On the back of an indoor toy, two AA cells (13.7 to 14.5 mm across, up to 50.5 mm long) lie side by side and upright in this part, change without tools, and are linked at the top by an open knife switch. From the body plate's face and the tray's centre: 2.3 mm screws enter the plate at (12.5, −8.5) and (−12.5, −23.5) mm; two 1.2 mm leads pass between plate and tray; the plate has two windows, at x = ±5.5 to ±14 and y = −5 to 23.5 mm, with the motor behind them; 2.5 mm eyelets stand at x = ±7.85, 9.85 mm out, in both ends; inside the top, a 0.4 mm switch post at +7.85 and a pair of 0.3 mm jaws at −7.85 stand on the floor with feet 6.4 mm wide, 7.15 mm below their eyelets, the jaws meeting 0.65 mm from the wall; the shut blade stops at x = −12, 15.5 mm out. Each spring presses with 5.6 N, no straight pin may bridge the two lower poles, room is 38 × 66 × 18 mm, and 50,000 are made yearly.

A moulded ABS tray, 33 × 58 mm, can have its own spring clips, so no lid or tool is needed. Four clips, parted by a finger gap of 17 mm, end in lips. Lip and divider leave 13.45 mm, so even a 13.7 mm cell is held. Windows in the floor let the mould form the lips' undersides.

The springs push the end walls apart, so the 1.1 mm divider runs from wall to wall and ties them. A 0.35 mm seat brings the jaws to the blade's plane, and a rib at the top edge stops the blade.

Two slides form the ends. At the lower one the poles lie in separate wells, behind a guard 2.5 mm high with a wall between them, so a straight pin can't touch both.

Bosses and three feet hold the tray 1.5 mm off the plate, which lets the leads pass. The screw heads sink into wells under the cells, and fingers lift the cells out at the gap. Should one stick, a 3 mm hole under each cell helps to push it out, with a 2 mm rod put in at a slant from the toy's side through the plate's window.

The cells lie opposite ways and make contact either way round; one put in wrongly can be charged by the other and leak. So a plus and a minus 4 mm wide are sunk 0.3 mm into the 1.2 mm floor under each cell, 19 mm above and below the tray's centre: plus at the top for the cell at x = +7.85, at the bottom for the one at −7.85. "AA 1.5 V" runs lengthwise between them, nearer the divider, where it clears the push-out hole.

The part in FreeCAD (millimetres):

```python
"""Battery tray. Back at Z = 0, the body plate's face at Z = -1.5, cells along Y, the switch at the +Y end."""

import FreeCAD as App
import Part
from FreeCAD import Vector
from math import radians, tan

DRAFT = 1
FINE_DRAFT = 0.5
GRID = 5
SCREW_CLEAR = 2.5
SCREW_WELL = 4.7
PLATE_ROWS = [5.5 * GRID - k * GRID for k in range(12)]
PLATE_COLUMNS = [0.5 * GRID, 1.5 * GRID, 2.5 * GRID, 16.5]
BAR_ROW = PLATE_ROWS[8]
TRAY_ROWS, TRAY_COLUMN = (PLATE_ROWS[7], PLATE_ROWS[10]), PLATE_COLUMNS[2]
CELL_D = 14.3
CELL_X = 7.85
TRAY_W, TRAY_L, TRAY_H, TRAY_CORNER = 33, 58, 14, 3.5
TRAY_FLOOR, TRAY_END, TRAY_SIDE, TRAY_KERB = 1.2, 1.5, 1.2, 3.3
TRAY_STANDOFF, TRAY_BOSS_D = 1.5, 7
DIVIDER_T = 1.1
CELL_Z = TRAY_FLOOR + CELL_D / 2
CLIP_Y, CLIP_L, CLIP_H, LIP_L = 16.5, 16, 9.3, 6
LIP_BARB, LIP_Z, LIP_WINDOW = 1.1, 12.3, 2.4  # lip and divider leave 13.45: they hold a 13.7 cell, and a 14.5 one strains a clip by 2.3%
RECESS_D, RECESS_DEPTH = 9, 0.4
WIRE_SLOT_L, WIRE_SLOT_W, WIRE_SLOT_Z = 6, 2.4, CELL_Z - 2.5
WIRE_SLOT_DEPTH = 3  # runs on into the divider, so that the slot stays open
GUARD_T, GUARD_H = 1.1, 2.5
MARK_L, MARK_LINE, MARK_DEPTH, MARK_Y = 4, 0.8, 0.3, 19
LABEL_SIZE, LABEL_X = 4, 3.5  # between the divider and the push-out holes
EYELET_HOLE = 2.6
STRIP_T = 0.4
BLADE_T = 0.5
JAW_T = 0.3
SEAT_W, SEAT_H, SEAT_T = 7.6, 11.2, STRIP_T + BLADE_T / 2 - JAW_T  # puts the jaws' middle in the blade's plane
STOP_X, STOP_W, STOP_T = -12, 1.2, 1.4
SPRING_FOOT = SEAT_T + 2 * JAW_T
LOWER_SEAT_T = SPRING_FOOT - STRIP_T
BAR_Z = 23
PLATE_Z = BAR_Z - BAR_ROW
REAR_SCREWS = [(side * TRAY_COLUMN, PLATE_Z + row) for side, row in zip((1, -1), TRAY_ROWS)]  # as seen from behind
TRAY_Z = 36.5


def boss(diameter, start, end, draft=FINE_DRAFT):
    """A drafted round along Z, of this diameter at start."""
    height = abs(end - start)
    direction = Vector(0, 0, 1 if end > start else -1)
    return Part.makeCone(diameter / 2, diameter / 2 - lean(height, draft), height, Vector(0, 0, start), direction)


def lean(height, draft=FINE_DRAFT):
    return height * tan(radians(draft))


def tray_screws():
    return [(x, z - TRAY_Z) for x, z in REAR_SCREWS]


def spring_seats():
    """(x, y, thickness): under the jaws, and at the lower end."""
    return [(-CELL_X, TRAY_L / 2 - TRAY_END, SEAT_T), (CELL_X, TRAY_END - TRAY_L / 2, LOWER_SEAT_T)]


def prism(corners, y, length):
    """A prism along Y from corners (x, z)."""
    points = [Vector(x, y, z) for x, z in corners]
    return Part.Face(Part.makePolygon(points + points[:1])).extrude(Vector(0, length, 0))


def drafted_block(x, y, z, width, length, height, draft=FINE_DRAFT):
    """A block on a centred rectangle at z, narrowing upwards; a negative draft widens it."""
    a, b = width / 2, length / 2
    top_a, top_b = a - lean(height, draft), b - lean(height, draft)
    # A wedge narrows along Y, so it is stood up
    wedge = Part.makeWedge(-a, 0, -b, -top_b, -top_a, a, height, b, top_b, top_a)
    return wedge.rotated(Vector(0, 0, 0), Vector(1, 0, 0), 90).translated(Vector(x, y, z))


def slot_wire(p, q, radius):
    """A slot's outline in an XZ plane, round the centres p and q."""
    along = (q - p).normalize()
    across = along.cross(Vector(0, 1, 0)) * radius
    tip = along * radius
    return Part.Wire([
        Part.LineSegment(p + across, q + across).toShape(),
        Part.Arc(q + across, q + tip, q - across).toShape(),
        Part.LineSegment(q - across, p - across).toShape(),
        Part.Arc(p - across, p - tip, p + across).toShape(),
    ])


def cell_room():
    """The tray's drafted inside, which has its full length just under the eyelets."""
    return drafted_block(0, 0, TRAY_FLOOR, TRAY_W - 2 * TRAY_SIDE,
                         TRAY_L - 2 * TRAY_END - 2 * lean(CELL_Z - TRAY_FLOOR - 2), TRAY_H, -FINE_DRAFT)


def wire_slot():
    """The drafted room of the slot in the tray's upper end."""
    reach = (WIRE_SLOT_L - WIRE_SLOT_W) / 2
    sections = []
    for depth in (0, WIRE_SLOT_DEPTH):
        y = TRAY_L / 2 - depth
        sections.append(slot_wire(Vector(0, y, WIRE_SLOT_Z - reach), Vector(0, y, WIRE_SLOT_Z + reach),
                                  WIRE_SLOT_W / 2 - lean(depth)))
    return Part.makeLoft(sections, True, True)


def label():
    """The solids of "AA 1.5 V", with its middle at the origin and sunk from Z = 0."""
    unit = LABEL_SIZE / 2048  # the letters are drawn on a grid of 2048 to the size
    middle_x, middle_y = 4409, 709

    def points(pen, corners):
        return [Vector((pen + x - middle_x) * unit, (y - middle_y) * unit, 0) for x, y in corners]

    def sink(wire):
        return Part.Face(wire).extrude(Vector(0, 0, -MARK_DEPTH))

    def letter(pen, corners):
        outline = points(pen, corners)
        return sink(Part.makePolygon(outline + outline[:1]))

    def curve(pen, corners):
        """A smooth quadratic spline: every second point lies on it, the others are its poles."""
        p = points(pen, corners)
        knots = [0.0, 1.0]
        for before, on, after in zip(p[1::2], p[2::2], p[3::2]):
            knots.append(knots[-1] + (knots[-1] - knots[-2]) * (after - on).Length / (on - before).Length)
        spline = Part.BSplineCurve()
        spline.buildFromPolesMultsKnots([p[0]] + p[1::2] + [p[-1]], [3] + [1] * (len(knots) - 2) + [3], knots, False, 2)
        return spline.toShape()

    solids = []
    for pen in (0, 1458):
        outside = letter(pen, [(586, 1493), (815, 1493), (1384, 0), (1174, 0), (1038, 383), (365, 383), (229, 0), (16, 0)])
        solids.append(outside.cut(letter(pen, [(700, 1294), (426, 551), (975, 551)])))
    solids.append(letter(3510, [(254, 170), (584, 170), (584, 1309), (225, 1237), (225, 1421), (582, 1493), (784, 1493),
                                (784, 170), (1114, 170), (1114, 0), (254, 0)]))
    solids.append(letter(4813, [(219, 254), (430, 254), (430, 0), (219, 0)]))
    pen = 5464
    flag = Part.makePolygon(points(pen, [(221, 744), (221, 1493), (1014, 1493), (1014, 1323), (406, 1323), (406, 957)]))
    outer = curve(pen, [(406, 957), (450, 972), (494, 979.5), (538, 987), (582, 987), (832, 987), (978, 850), (1124, 713),
                        (1124, 479), (1124, 238), (974, 104.5), (824, -29), (551, -29), (457, -29), (359.5, -13), (262, 3),
                        (158, 35)])
    end = Part.makePolygon(points(pen, [(158, 35), (158, 238)]))
    inside = curve(pen, [(158, 238), (248, 189), (344, 165), (440, 141), (547, 141), (720, 141), (821, 232), (922, 323),
                         (922, 479), (922, 635), (821, 726), (720, 817), (547, 817), (466, 817), (385.5, 799), (305, 781),
                         (221, 744)])
    solids.append(sink(Part.Wire(flag.Edges + [outer] + end.Edges + [inside])))
    solids.append(letter(7418, [(586, 0), (16, 1493), (227, 1493), (700, 236), (1174, 1493), (1384, 1493), (815, 0)]))
    return solids


half, inner, room = TRAY_W / 2, TRAY_L / 2 - TRAY_END, TRAY_W / 2 - TRAY_SIDE
shoulder, lip = half - lean(CLIP_H), CELL_X + CELL_D / 2 - LIP_BARB
gap = 2 * CLIP_Y - CLIP_L
slit = inner - CLIP_Y - CLIP_L / 2

# Floor, sides and end walls
tray = prism([(-half, 0), (half, 0), (shoulder, CLIP_H), (-shoulder, CLIP_H)], -inner, 2 * inner)
top = half - lean(TRAY_H)
for y in (inner - 0.2, -TRAY_L / 2):
    wall = prism([(-half, 0), (half, 0), (top, TRAY_H), (-top, TRAY_H)], y, TRAY_END + 0.2)
    corners = [e for e in wall.Edges if e.CenterOfMass.z > TRAY_H - 0.01 and abs(e.CenterOfMass.x) > top - 0.01]
    tray = tray.fuse(wall.makeFillet(TRAY_CORNER, corners))
tray = tray.removeSplitter().cut(cell_room())

# A finger gap and two slits leave four clips on a low kerb
tray = tray.cut(drafted_block(0, 0, TRAY_KERB, 2 * TRAY_W, gap, TRAY_H, -FINE_DRAFT))
for side in (1, -1):
    tray = tray.cut(drafted_block(0, side * (inner - slit / 2), TRAY_KERB, 2 * TRAY_W,
                                  slit - 2 * lean(CELL_Z - TRAY_KERB - 2), TRAY_H, -FINE_DRAFT))

# Each clip has a lip, over a window in the floor
lip_profile = [(room, TRAY_FLOOR), (room + 0.3, TRAY_FLOOR), (shoulder, CLIP_H), (lip + 1.3, LIP_Z + 0.9), (lip + 0.4, LIP_Z + 0.9),
               (lip, LIP_Z + 0.3), (lip, LIP_Z), (room - lean(CLIP_H), CLIP_H)]
for y in (CLIP_Y, -CLIP_Y):
    for side in (1, -1):
        tray = tray.fuse(prism([(side * x, z) for x, z in lip_profile], y - LIP_L / 2, LIP_L))
tray = tray.removeSplitter()
for y in (CLIP_Y, -CLIP_Y):
    for x in (room - LIP_WINDOW, -room):
        tray = tray.cut(Part.makeBox(LIP_WINDOW, LIP_L, TRAY_FLOOR, Vector(x, y - LIP_L / 2, 0)))

# A divider ties both end walls against the springs, backs the cells against the lips and parts the two poles
tray = tray.fuse(drafted_block(0, 0, TRAY_FLOOR, DIVIDER_T, TRAY_L - TRAY_END, LIP_Z - TRAY_FLOOR))

# Seats of the springs, and the rib on which the shut blade stops
seats = [(x, y, SEAT_W, t + lean(CELL_Z - TRAY_FLOOR - 2), SEAT_H) for x, y, t in spring_seats()]
for x, y, width, depth, height in (*seats, (STOP_X, inner, STOP_W, STOP_T, TRAY_H)):
    tray = tray.fuse(drafted_block(x, y, TRAY_FLOOR, width, 2 * depth, height - TRAY_FLOOR))
tray = tray.removeSplitter()

# Screw bosses and three feet hold the tray off the plate, so that the leads pass; the heads lie in wells under the cells
for x, y in tray_screws():
    place = Vector(x, y, 0)
    tray = tray.fuse(boss(TRAY_BOSS_D, 0, -TRAY_STANDOFF).translated(place))
    tray = tray.cut(boss(SCREW_WELL, TRAY_FLOOR, TRAY_FLOOR - TRAY_STANDOFF).translated(place))
    tray = tray.cut(Part.makeCylinder(SCREW_CLEAR / 2, TRAY_STANDOFF, place, Vector(0, 0, -1)))
for x, y in ((1, 1), (-1, 1), (1, -1)):
    tray = tray.fuse(boss(2, 0, -TRAY_STANDOFF, DRAFT).translated(Vector(x * (room - 0.5), y * (inner - 0.5), 0)))
tray = tray.removeSplitter()

# A hole under each cell to push it out
for x in (CELL_X, -CELL_X):
    tray = tray.cut(Part.makeCylinder(1.5, TRAY_FLOOR, Vector(x, 0, 0)))

# Each cell's poles, size and voltage are sunk into the floor
mark_z = TRAY_FLOOR - MARK_DEPTH
for x in (CELL_X, -CELL_X):
    for y in (MARK_Y, -MARK_Y):
        mark = Part.makeBox(MARK_L, MARK_LINE, MARK_DEPTH, Vector(x - MARK_L / 2, y - MARK_LINE / 2, mark_z))
        if x * y > 0:  # the upright makes a plus
            upright = Part.makeBox(MARK_LINE, MARK_L, MARK_DEPTH, Vector(x - MARK_LINE / 2, y - MARK_L / 2, mark_z))
            mark = mark.fuse(upright).removeSplitter()
        tray = tray.cut(mark)
for x in (LABEL_X, -LABEL_X):
    for solid in label():
        tray = tray.cut(solid.rotated(Vector(0, 0, 0), Vector(0, 0, 1), 90).translated(Vector(x, 0, TRAY_FLOOR)))

# The upper end has a recess for each eyelet, and a wire slot
for x in (CELL_X, -CELL_X):
    tray = tray.cut(Part.makeCylinder(RECESS_D / 2, RECESS_DEPTH, Vector(x, TRAY_L / 2, CELL_Z), Vector(0, -1, 0)))
tray = tray.cut(wire_slot())

# At the lower end the pack's plus and minus lie in two wells of a guard, with a wall between them
guard_y = -TRAY_L / 2 - GUARD_H
left, right = Vector(-CELL_X, guard_y, CELL_Z), Vector(CELL_X, guard_y, CELL_Z)
guard = Part.Face(slot_wire(left, right, RECESS_D / 2 + GUARD_T)).extrude(Vector(0, GUARD_H, 0))
tray = tray.fuse(guard).removeSplitter()
wells = Part.Face(slot_wire(left, right, RECESS_D / 2)).extrude(Vector(0, GUARD_H + RECESS_DEPTH, 0))
wells = wells.cut(Part.makeBox(GUARD_T, GUARD_H + RECESS_DEPTH + 2, 2 * RECESS_D,
                               Vector(-GUARD_T / 2, guard_y - 1, CELL_Z - RECESS_D)))
tray = tray.cut(wells)
for side in (1, -1):
    for x in (CELL_X, -CELL_X):
        tray = tray.cut(Part.makeCylinder(EYELET_HOLE / 2, TRAY_END + SPRING_FOOT,
                                          Vector(x, side * TRAY_L / 2, CELL_Z), Vector(0, -side, 0)))

result = tray.removeSplitter()
Part.show(result)
```
